I need the upper half of the clamp that holds a drone's arm tube in the centre frame. Take the tube's axis as datum. The tube is 35 mm across. Below it lies a fixed lower block, whose top face is 0.5 below the axis and which has M4 threads 21.5 to either side. Above is the top plate, 2 mm thick, its underside 22 over the axis. It has 4.5 mm holes 12 to either side for screws into your part, and more at 21.5 that let a hex key through. The plate must lie flat on your part.

Each arm has two of these, 96 and 148 from the machine's centre, and the motor lifts with 137 N at 815. The machine is used outdoors in spray. We need 3,600 a year.

The worse clamp is the outer one: 137 x (815 - 96) / 52 = 1.9 kN upward. Two M4 bolts share it, at 108 MPa each.

The profile is the same all along the tube, so I laser-cut it from 10 mm 6061-T6 plate and then drill and tap it in a jig. It is 53 wide. The ears are 17.5 high, as deep as they can be: an M4 cap head is 4 high and ends 0.5 under the top plate. Between the ears a 33 mm wide crown rises to 22 and carries the plate. Its two M4 threads, 12 off the middle, run down into the tube's bore and are about 9 long there, so an 8 mm screw through the plate stops short of the tube.

The underside stands 0.5 off the axis. With the lower block that leaves a 1 mm gap, so the bolts squeeze the tube and not the blocks. Edges are tumbled, then anodised.

The part in CadQuery (millimetres):

```python
"""Root clamp. The tube runs along Z and the top plate lies against +Y."""

import cadquery as cq

TUBE_D = 35
SPLIT = 0.5  # each half of a clamp stands this far off the tube's axis
CLEAR = {3: 3.4, 4: 4.5, 5: 5.5, 6: 6.6}  # ISO 273 medium
PLATE_Z = 22
CLAMP_T = 10
CLAMP_W = 53
CLAMP_BOLT = 21.5
CLAMP_EAR_Z, CLAMP_TOP_W, CLAMP_TOP_SCREW = 17.5, 33, 12  # the ears are as deep as the bolts' heads allow


def mirrored(half):
    return [*half, *[(-u, v) for u, v in half[::-1]]]


half = [(CLAMP_W / 2, SPLIT), (CLAMP_W / 2, CLAMP_EAR_Z), (CLAMP_TOP_W / 2, CLAMP_EAR_Z), (CLAMP_TOP_W / 2, PLATE_Z)]
clamp = (
    cq.Workplane("XY")
    .polyline(mirrored(half))
    .close()
    .extrude(CLAMP_T / 2, both=True)
    .edges("|Z")
    .fillet(1)
    .cut(cq.Workplane("XY").cylinder(CLAMP_T, TUBE_D / 2))
)

clamp = (
    clamp.copyWorkplane(cq.Workplane("XZ"))
    .pushPoints([(CLAMP_BOLT, 0), (-CLAMP_BOLT, 0)])
    .hole(CLEAR[4], PLATE_Z)
    .pushPoints([(CLAMP_TOP_SCREW, 0), (-CLAMP_TOP_SCREW, 0)])
    .hole(4, PLATE_Z)
)

result = clamp
```
